A belt pulley runs on this shaft, and a gearbox can drive it from one end. Measure z along the shaft from the pulley's middle, positive toward the gearbox.

- Pulley: bore 30.04 mm, hub 39.8 mm wide, key 8 x 7 x 25 mm.
- Two ball bearings, 30 mm bore and 9 mm wide, between z = 25 and 34 on each side. They are tight on the shaft and kept on from outside; on each side a loose spacer, 5.1 mm long, fills the gap between bearing and pulley hub. The housing's sides are at z = ±40.
- Gearbox: keyed clamp hub of 19 mm bore, z = 42.5 to 72.5, key 6 x 6 x 20 mm.
- At the far end a plate begins at z = -42.
- The shaft must leave the pulley toward either side.
- Peak torque 34.4 Nm, reversing; belt pull 2,200 N across the middle.

The maker needs 200 a year.

The shaft must carry reversing torque and hold two bearing seats true to each other. It is turned from C45, with the seats ground to 30.01 mm and the keyways milled.

One diameter runs through pulley and bearings, without a shoulder, because the shaft has to press out both ways. The spacers against the pulley's hub stop the bearings inward instead, and circlips in grooves of 28.6 mm diameter stop them outward. Beyond the seats the ends drop to 29.8 mm, so a bearing slides freely up to its seat.

The far end stops at z = -40, 2 mm short of the plate. On the gearbox side a collar ends at 41.5 mm, 1 mm before the clamp hub. The 19 mm stub runs on to 71.5 mm.

Torsion in the plain stub is 34.4 Nm / 1,347 mm³ = 26 MPa, which leaves ample room for the keyway's notch effect. Belt bending at the middle is 1,100 N × 29.5 mm / 2,651 mm³ = 12 MPa on the full section.

CAD program (build123d, mm):

```python
"""Stub shaft."""

from build123d import *

PROFILE_W = 80
SIDE = PROFILE_W / 2
BEARING_BORE, BEARING_D, BEARING_W, BEARING_AT = 30, 47, 9, 25  # ball bearing 61906 to ISO 15
LEAD_IN = 0.5
SEAT_D, SEAT_END, SHAFT_END_D = 30.01, BEARING_AT + BEARING_W, 29.8  # bearing seats 30 k6
CLIP_D = 28.6
CLIP_GROOVE_W = 1.6
PULLEY_KEY = (8, 7, 25, 4, 3.3)  # DIN 6885 A: width, height, length, depth in shaft and hub
STUB_KEY = (6, 6, 20, 3.5, 2.8)  # DIN 6885 A
STUB_D, COLLAR_END, STUB_END, STUB_KEY_AT = 19, SIDE + 1.5, SIDE + 31.5, SIDE + 19
HOLLOW_D = 19
HUB_END, HUB_ROOT = SIDE + 14, SIDE + 0.5
SOCKET_D = 16
CAP_L = 13
CAP_SCREWS = 22
CAP_TAP = 14
CAP_AT = HUB_END - CAP_L / 2
JOURNAL_KEY = (5, 5, 12, 3, 2.3)
DOWN = (Align.CENTER, Align.CENTER, Align.MAX)


class Turned(BasePartObject):
    """A contour of (diameter, z) revolved about z."""

    def __init__(self, contour, mode=Mode.ADD):
        super().__init__(Solid.revolve(Face(Wire.make_polygon([(d / 2, 0, z) for d, z in contour])), 360, Axis.Z), mode=mode)


def sunk(d, depth):
    Cylinder(d / 2, depth, align=DOWN, mode=Mode.SUBTRACT)


def keyseat(key, d, z):
    """A closed keyway on the +x side of a shaft along z."""
    plane = Plane((d / 2 - key[3], 0, z), x_dir=(0, 0, 1), z_dir=(1, 0, 0))
    with BuildSketch(plane) as slot:
        SlotOverall(key[2], key[0])
    extrude(slot.sketch, key[1], mode=Mode.SUBTRACT)


def facing(at, way, across=None):
    """A place whose z points along way."""
    return Plane(at, x_dir=across, z_dir=way).location


Y = Vector(0, 1, 0)
Z = Vector(0, 0, 1)


def shaft_half(end, stub=False):
    """A pulley shaft's contour from its bearing seat out to one end."""
    contour = [(SEAT_D, SEAT_END), (SHAFT_END_D, SEAT_END + 1)]
    if stub:
        contour += [(SHAFT_END_D, COLLAR_END - LEAD_IN), (SHAFT_END_D - 2 * LEAD_IN, COLLAR_END), (STUB_D + 2 * LEAD_IN, COLLAR_END), (STUB_D, COLLAR_END + LEAD_IN)]
    d = contour[-1][0]
    return contour + [(d, end - LEAD_IN), (d - 2 * LEAD_IN, end)]


stub = True
hub = 0
hollow = False

top, bottom = STUB_END if stub else SIDE, HUB_END if hub else SIDE
with BuildPart() as part:
    Turned([(0, -bottom)] + [(d, -z) for d, z in shaft_half(bottom)[::-1]] + shaft_half(top, stub) + [(0, top)])
    with Locations((0, 0, SEAT_END), (0, 0, -SEAT_END - CLIP_GROOVE_W)):
        Turned([(CLIP_D, 0), (BEARING_D, 0), (BEARING_D, CLIP_GROOVE_W), (CLIP_D, CLIP_GROOVE_W)], mode=Mode.SUBTRACT)
    keyseat(PULLEY_KEY, BEARING_BORE, 0)
    if stub:
        keyseat(STUB_KEY, STUB_D, STUB_KEY_AT)
    if hollow:
        Hole(HOLLOW_D / 2)
        chamfer(part.edges(Select.LAST).filter_by(GeomType.CIRCLE), 2 * LEAD_IN)
    if hub:
        with Locations(facing((0, 0, -HUB_END), -Z, Y * hub)):
            sunk(SOCKET_D, HUB_END - HUB_ROOT)
            Box(BEARING_D, BEARING_D, HUB_END - HUB_ROOT, align=(Align.MIN, Align.CENTER, Align.MAX), mode=Mode.SUBTRACT)
        with BuildSketch(Plane((0, 0, -HUB_END), x_dir=Z, z_dir=Y * -hub)):
            SlotOverall(2 * CAP_L, JOURNAL_KEY[0])
        extrude(amount=SOCKET_D / 2 + JOURNAL_KEY[4], mode=Mode.SUBTRACT)
        with Locations(*[facing((side * CAP_SCREWS / 2, 0, -CAP_AT), Y * hub) for side in (-1, 1)]):
            sunk(4, CAP_TAP)

result = part.part
```
